A robot's 20 mm tool shaft is turned by a spline nut, and this pulley drives the nut through a 15 mm belt of 3GT form from a 20-tooth pinion, at 3.6:1. From the nut's upper end face, which is 43.5 mm across and has six M5 threads, 9 mm deep, on a 36 mm circle, the belt's middle lies 5 mm up; fixed screw heads end 4.8 mm below that face and another pulley turns 13.4 mm above it. Four posts stand round it on a 73 mm circle, the belt is 2.4 mm thick with its teeth and has to be slid on from above, the peak torque is 10 N m, and the yearly need is 1,000.

The ratio sets 72 teeth, and toothed bar in 6061-T6 gives them without cutting: the shop turns and drills the rest. The teeth are 15.8 mm long for the 15 mm belt, which pulls with 10 / 0.0344 = 291 N at peak.

A recess 43.5 mm wide and 2.9 mm deep centres the pulley on the nut. Six M5 screws hold its 4.7 mm web, with their heads sunk in a 47 mm well, clear of the pulley above. A 22 mm bore lets the shaft through.

Only the lower end has a flange. It is a separate ring, held by a thin lip that is rolled over it. A like flange on top, at 35.5 mm radius, would leave 1 mm to the posts, and the 2.4 mm belt could not pass. With the top open, the belt slides on, and its back runs 1.2 mm inside the posts.

The part in CadQuery (millimetres):

```python
"""Nut pulley. On the spline nut. Its top is open, so that the belt slides on between the frame's posts.

z = 0 is the lower end of the teeth, 2.9 mm below the nut's upper end face, and +z is up.
SPLINE_BELT_Z and SPLINE_FACE_Z are heights over the frame's underside.
"""

import math
import cadquery as cq

LEAD_IN = 0.5
CLEAR = {3: 3.4, 4: 4.5, 5: 5.5, 10: 11}


def polar(r, angle, centre=(0, 0)):
    return centre[0] + r * math.cos(math.radians(angle)), centre[1] + r * math.sin(math.radians(angle))


def rise(height, angle):
    return height * math.tan(math.radians(angle))


BELT_PITCH = 3
CORD_DEPTH = 0.38
SPLINE_BELT_WIDTH = 15  # the roll's peak torque pulls it with 291 N
FLANK_R, FLANK_AT, CROWN_R, TIP_EDGE, GROOVE_PLAY = 1.52, 0.61, 0.85, 0.25, 0.01  # the 3GT tooth, and the room on each side of it in a groove
BELT_ROOM = 0.8
SPLINE_PULLEY_FACE = SPLINE_BELT_WIDTH + BELT_ROOM
NUT_TEETH = 72
SPLINE_BELT_Z = 28
BELT_FLANGE_T, LIP_T, LIP_OVER, LIP_H = 0.8, 0.9, 0.8, 0.4  # the flange, and the pulley's lip that is rolled over it


def pitch_radius(teeth):
    return teeth * BELT_PITCH / math.tau


def tip_radius(teeth):
    return round(pitch_radius(teeth) - CORD_DEPTH, 2)


NUT_HUB = 43.5
NUT_PULLEY_BORE = 22
NUT_PULLEY_WELL = 47
NUT_PULLEY_WEB = 4.7
SPLINE_FACE_Z = 23
SPLINE_PULLEY_Z = SPLINE_BELT_Z - SPLINE_PULLEY_FACE / 2


def tooth(height, play=0):
    """The 3GT form. It stands on the Y axis and points toward -x: two flanks, struck from the belt's land, and a crown that touches both."""
    flank, crown = FLANK_R + play, CROWN_R + play
    blend = math.degrees(math.acos(FLANK_AT / (FLANK_R - CROWN_R)))
    root, middle, top = (polar(flank, 90 + angle, (0, -FLANK_AT)) for angle in (-10, 0, blend))
    return (
        cq.Workplane("XY")
        .moveTo(*root)
        .threePointArc(middle, top)
        .threePointArc((-rise(FLANK_AT, blend) - crown, 0), (top[0], -top[1]))
        .threePointArc((middle[0], -middle[1]), (root[0], -root[1]))
        .close()
        .extrude(height)
    )


SPLINE_SEAT = SPLINE_FACE_Z - SPLINE_PULLEY_Z
SPLINE_WEB_Z = SPLINE_SEAT + NUT_PULLEY_WEB

tip = tip_radius(NUT_TEETH)
well, bore, hub = NUT_PULLEY_WELL / 2, NUT_PULLEY_BORE / 2, NUT_HUB / 2
neck, head = well + LIP_T, well + LIP_T + LIP_OVER

pulley = (
    cq.Workplane("XZ")
    .polyline([
        # the lip round the pulley's bore that holds its flange, rolled over
        (well, -BELT_FLANGE_T - LIP_H), (head, -BELT_FLANGE_T - LIP_H), (head, -BELT_FLANGE_T), (neck, -BELT_FLANGE_T), (neck, 0),
        # the rim
        (tip, 0), (tip, SPLINE_PULLEY_FACE),
        # the inside
        (well + LEAD_IN, SPLINE_PULLEY_FACE), (well, SPLINE_PULLEY_FACE - LEAD_IN), (well, SPLINE_WEB_Z), (bore, SPLINE_WEB_Z),
        (bore, SPLINE_SEAT), (hub, SPLINE_SEAT), (hub, LEAD_IN), (hub + LEAD_IN, 0), (well, 0),
    ])
    .close()
    .revolve(360, (0, 0, 0), (0, 1, 0))
)

groove = tooth(SPLINE_PULLEY_FACE, GROOVE_PLAY).val()
grooves = cq.Workplane("XY").polarArray(tip, 0, 360, NUT_TEETH).eachpoint(lambda loc: groove.moved(loc))
pulley = pulley.cut(grooves)

# the teeth's tips are rounded so that they don't chafe the belt
pulley = (
    pulley.edges("|Z")
    .filter(lambda edge: math.hypot(edge.Center().x, edge.Center().y) > tip - TIP_EDGE)
    .fillet(TIP_EDGE)
)

bolt_holes = (
    cq.Workplane("XY", origin=(0, 0, SPLINE_SEAT))
    .polarArray(36 / 2, 0, 360, 6)
    .circle(CLEAR[5] / 2)
    .extrude(NUT_PULLEY_WEB)
)

result = pulley.cut(bolt_holes)
```
